Six of these rock in a bicycle's freehub and push the wheel round through a toothed ring. Sizes are in mm; the pivot lies 14.8 from the hub's axis.
- Socket at the pivot: 3 diameter, 7.8 long, open at one end.
- Tooth gap: a radial driving face from radius 17.5 to 18.4, 23.5° round from the pivot; a 0.8° root; then a slope back to 17.5 over 8.4°.
- Spring: 2 across, pressing outward 4.8 from the pivot, on a face 0.9 inside it.
- Retaining wire: 0.9 thick, 32.2 inside diameter round the hub's axis, at mid-width. It must hold the pawl lengthwise and limit its outward swing when the ring is off.
- The ring slides over the pawls, led by a cone starting at radius 18.8.
- Load: 2,790 N on the driving face, about 3.5 kN at the pivot.
- 180,000 a year.

At 180,000 a year, metal injection moulding makes this small shape without milling. The steel is 42CrMo4, hardened through, with a draft of 0.25 degrees.

A round heel of 2.85 mm rocks in the socket with 0.15 mm of play. The nose fills the tooth gap's driving face and root, and three quarters of its slope. The tooth's push passes 4.4 mm outside the pivot, so load draws the nose deeper until the root stops it.

The neck is 1.8 mm thick and the pawl 7.5 mm wide. Even with the wire's slot taken off the whole height, 3.5 kN over 1.8 x 6.4 mm is about 300 MPa.

That slot is 1.1 mm wide. Its floor curves at 31.9 mm diameter, just inside the wire, so the pawl works freely but meets the wire soon after it swings too far out. The floor ends short of the nose, which the slot splits in two. A 0.5 mm chamfer on the nose's leading end meets the ring's cone.

CAD program (FreeCAD, mm):

```python
"""Pawl. Origin on the pivot, at half the width. The nose fills a gap of the drive ring, and its leading end is chamfered."""

from math import cos, radians, sin, tan

import FreeCAD as App
import Part
from FreeCAD import Vector

TEETH, TOOTH_TIP_D, TOOTH_ROOT_D, TOOTH_LAND = 36, 35, 36.8, 0.8  # land in degrees; the pawls engage every 10 degrees
PAWL_W = 7.5
PAWL_HEEL_D = 2.85
PAWL_NECK = 1.8
PAWL_DRAFT = 0.25
PAWL_LEAD = 0.5
PIVOT_R, PIVOT_ANGLE, NOSE_ANGLE, NOSE_BEARING = 14.8, 81.5, 58, 0.75  # the nose lies on three quarters of a tooth's slope
SLOT_FLOOR_D, SLOT_W, SLOT_FLOOR_LENGTH = 31.9, 1.1, 5


def polar(radius, angle):
    return Vector(radius * cos(radians(angle)), radius * sin(radians(angle)), 0)


PIVOT = polar(PIVOT_R, PIVOT_ANGLE)


def tooth_gap(angle):
    """The corners of one gap, anticlockwise: up the radial driving face, along the root, down the slope."""
    return [polar(TOOTH_TIP_D / 2, angle), polar(TOOTH_ROOT_D / 2, angle),
            polar(TOOTH_ROOT_D / 2, angle + TOOTH_LAND), polar(TOOTH_TIP_D / 2, angle + 360 / TEETH - TOOTH_LAND)]


def retainer_slot(height):
    """The wire's room in a pawl: its floor curves with the wire, just inside it, and ends short of the nose."""
    room = Part.makeBox(2 * SLOT_FLOOR_LENGTH, height, SLOT_W, Vector(-PAWL_HEEL_D / 2, -PAWL_NECK, -SLOT_W / 2))
    floor = Part.makeCylinder(SLOT_FLOOR_D / 2, SLOT_W, Vector(-PIVOT.x, -PIVOT.y, -SLOT_W / 2))
    end = Part.makeBox(SLOT_FLOOR_LENGTH, height, SLOT_W, Vector(SLOT_FLOOR_LENGTH, -PAWL_NECK, -SLOT_W / 2))
    return room.cut(floor).fuse(end)


def drafted_prism(corners, height, inset):
    """A prism on anticlockwise corners, its sides leaning in by the inset at the top."""
    top = []
    for i, corner in enumerate(corners):
        before = (corner - corners[i - 1]).normalize()
        after = (corners(i + 1) if callable(corners) else corners[(i + 1) % len(corners)]) - corner
        after.normalize()
        top.append(corner + (after - before) * (inset / before.cross(after).z) + Vector(0, 0, height))
    outlines = [corners, top]
    outlines += [[corners[i - 1], corners[i], top[i], top[i - 1]] for i in range(len(corners))]
    faces = [Part.Face(Part.makePolygon(outline + outline[:1])) for outline in outlines]
    return Part.makeSolid(Part.makeShell(faces))


face, nose, land, slope = (corner - PIVOT for corner in tooth_gap(NOSE_ANGLE))
chin = nose + (face - nose) * ((nose.y + PAWL_NECK / 2) / (nose.y - face.y))
crest = land + (slope - land) * NOSE_BEARING
slot, end_r = retainer_slot(2 * PAWL_HEEL_D), TOOTH_ROOT_D / 2 - PAWL_LEAD
lead = Part.makeCone(
    end_r - PAWL_W / 2, end_r + 3 * PAWL_W / 2, 2 * PAWL_W, Vector(-PIVOT.x, -PIVOT.y, -PAWL_W)
)
inset = PAWL_W / 2 * tan(radians(PAWL_DRAFT))
neck = drafted_prism(
    [Vector(0, -PAWL_NECK / 2, 0), chin, nose, land, crest,
     Vector(PAWL_HEEL_D / 2, PAWL_NECK / 2, 0), Vector(0, PAWL_NECK / 2, 0)],
    PAWL_W / 2, inset
)
heel = Part.makeCone(PAWL_HEEL_D / 2, PAWL_HEEL_D / 2 - inset, PAWL_W / 2)
half = neck.fuse(heel)
pawl = half.fuse(half.mirror(Vector(0, 0, 0), Vector(0, 0, 1))).removeSplitter()
pawl = pawl.cut(slot).common(lead).removeSplitter()

result = pawl
Part.show(result)
```
